This is the moving half of a folding joint in a drone's arm; 800 are needed a year. Take the joint's face as x = 0 and the arm's axis as z = 0: the fixed half ends in a flat face with a seal ring in a groove 36.8 mm across, and has a fork 26 mm wide with an 8 mm pin at z -29.5, about which this half swings 100 degrees. An 8 mm trunnion at x 9, z 31, round for 9.6 mm at its middle, pulls the joint shut with 1 kN. A 35 mm arm tube must be gripped, stopped at x 5 and keyed against turning by an M4 screw, which enters a 4.1 mm hole in the tube's -y side, 7 mm from its end, and the fixed half's 26 mm way for leads must run on through this one. Thrust bends the joint with up to 105 N m along the pin, which loads one end of the pivot with about 2.8 kN, outdoors in chemical mist.

Pivot, latch and tube seat must keep their places to each other under kilonewton loads, so they are one piece, milled from a 7075-T6 block in four set-ups. Pin and key holes are made in a jig.

The first 18 mm is a 42 mm collar, left square on the pivot's side. Those full corners bear the thrust moment at the widest lever. The tongue is 25.8 mm wide, 0.1 mm clear of the fork on each side, with 4 mm of metal round the pin. If half its width takes the 2.8 kN, the stress is 27 MPa.

The trunnion's lug is 9 mm wide and 12 mm long at its foot, 10 mm below the trunnion's axis: 1,000 x 10 / 216 = 46 MPa in bending.

Behind the collar a 42 mm barrel takes the tube in a 35.1 mm bore, 45 mm deep, which runs on into the collar. A 30 mm slit and two M4 screws in side ears clamp it. The key hole, tapped M4 at x 12, lies in the unslit part, where the bore stays round. The 26 mm lead way has a rounded mouth.

The model, in CadQuery:

```python
"""Outer socket."""

import cadquery as cq

TUBE_D = 35
TUBE_PLAY = 0.1
CLEAR = {2.5: 2.9, 3: 3.4, 4: 4.5, 5: 5.5}  # clearance holes, ISO 273 medium
KEY_D = 4
KEY_EDGE = 7
FOLD_D, FOLD_L, FOLD_COLLAR, FOLD_CORNER, FOLD_SHOULDER = 42, 50, 18, 7, 5
CABLE_WAY, WAY_ROUND = 26, 2
EAR_Y, EAR_UP, EAR_DOWN, EAR_FILLET, EAR_SCREW_Y, EAR_SEAT_Z, EAR_SEAT_D, SLIT = 29, 6, 8, 6.5, 24.5, 4, 8, 1.5
FOLD_SLIT_L, FOLD_SCREW_X, FOLD_KEY_X = 30, 39, FOLD_SHOULDER + KEY_EDGE
PIVOT_Z, PIVOT_D, KNUCKLE_R, FORK_W, FORK_PLAY = -29.5, 8, 8, 26, 0.1
LUG_X, LUG_Z, TRUNNION_LUG_R, TRUNNION_LUG_W = 9, 31, 6, 9
TRUNNION_D = 8


def make_barrel(d):
    """Outside of a tube socket with its two clamp ears."""
    ears = (
        cq.Workplane("YZ", origin=(FOLD_COLLAR, 0, 0))
        .center(0, (EAR_UP - EAR_DOWN) / 2)
        .rect(2 * EAR_Y, EAR_UP + EAR_DOWN)
        .extrude(FOLD_L - FOLD_COLLAR)
    )
    return (
        cq.Workplane("YZ", origin=(FOLD_COLLAR, 0, 0))
        .circle(d / 2)
        .extrude(FOLD_L - FOLD_COLLAR)
        .union(ears)
        .edges("|X")
        .edges(cq.selectors.BoxSelector((0, 1 - EAR_Y, -d), (2 * FOLD_L, EAR_Y - 1, d)))
        .fillet(EAR_FILLET)
        .edges("|X and (<Y or >Y)")
        .chamfer(0.8)
    )


def cut_tube_seat(socket):
    """Cuts a socket's bore, lead-in, cable way, slit and clamp screws."""
    bore_r, mouth_r = (TUBE_D + TUBE_PLAY) / 2, TUBE_D / 2 + 0.5
    bore = (
        cq.Workplane("XY")
        .polyline([
            (-1, 0),
            (-1, CABLE_WAY / 2),
            (FOLD_SHOULDER, CABLE_WAY / 2),
            (FOLD_SHOULDER, bore_r),
            (FOLD_L - (mouth_r - bore_r), bore_r),
            (FOLD_L, mouth_r),
            (FOLD_L, 0),
        ])
        .close()
        .revolve(360, (0, 0), (1, 0))
    )
    slit = cq.Workplane("XY", origin=(FOLD_L, 0, 0)).box(2 * FOLD_SLIT_L, 3 * EAR_Y, SLIT)
    screws = [(FOLD_SCREW_X, y) for y in (-EAR_SCREW_Y, EAR_SCREW_Y)]
    seats = cq.Workplane("XY", origin=(0, 0, EAR_SEAT_Z)).pushPoints(screws).circle(EAR_SEAT_D / 2).extrude(FOLD_D)
    clearance = cq.Workplane("XY").pushPoints(screws).circle(CLEAR[4] / 2).extrude(FOLD_D)
    threads = cq.Workplane("XY").pushPoints(screws).circle(4 / 2).extrude(-FOLD_D)
    return socket.cut(bore).cut(slit).cut(seats).cut(clearance).cut(threads)


def make_collar():
    """Square on the pivot's side, where the faces bear the thrust of an arm that folds sideways."""
    return cq.Workplane("YZ").rect(FOLD_D, FOLD_D).extrude(FOLD_COLLAR).edges("|X and >Z").fillet(FOLD_CORNER)


def make_outer_socket():
    """The outer socket, with the tongue and the trunnion's lug."""
    knuckle = FORK_W - 2 * FORK_PLAY
    tongue_h = -FOLD_D / 2 - PIVOT_Z + KNUCKLE_R
    tongue = (
        cq.Workplane("XZ")
        .center(FOLD_COLLAR / 2, PIVOT_Z - KNUCKLE_R + tongue_h / 2)
        .rect(FOLD_COLLAR, tongue_h)
        .extrude(knuckle / 2, both=True)
        .union(cq.Workplane("XZ").center(0, PIVOT_Z).circle(KNUCKLE_R).extrude(knuckle / 2, both=True))
    )
    lug = (
        cq.Workplane("XZ")
        .center(LUG_X, (LUG_Z + FOLD_D / 2) / 2)
        .rect(2 * TRUNNION_LUG_R, LUG_Z - FOLD_D / 2)
        .extrude(TRUNNION_LUG_W / 2, both=True)
        .union(cq.Workplane("XZ").center(LUG_X, LUG_Z).circle(TRUNNION_LUG_R).extrude(TRUNNION_LUG_W / 2, both=True))
    )
    socket = cut_tube_seat(make_collar().union(make_barrel(FOLD_D)).union(tongue).union(lug))

    way_r = CABLE_WAY / 2 + 1
    socket = socket.edges(
        cq.selectors.BoxSelector((-1, -way_r, -way_r), (1, way_r, way_r), boundingbox=True)
    ).fillet(WAY_ROUND)

    key = cq.Workplane("XZ").center(FOLD_KEY_X, 0).circle(KEY_D / 2).extrude(FOLD_D)
    pivot = cq.Workplane("XZ").center(0, PIVOT_Z).circle(PIVOT_D / 2).extrude(FORK_W, both=True)
    trunnion = cq.Workplane("XZ").center(LUG_X, LUG_Z).circle(TRUNNION_D / 2).extrude(TRUNNION_LUG_W, both=True)
    return socket.cut(key).cut(pivot).cut(trunnion)


result = make_outer_socket()
```
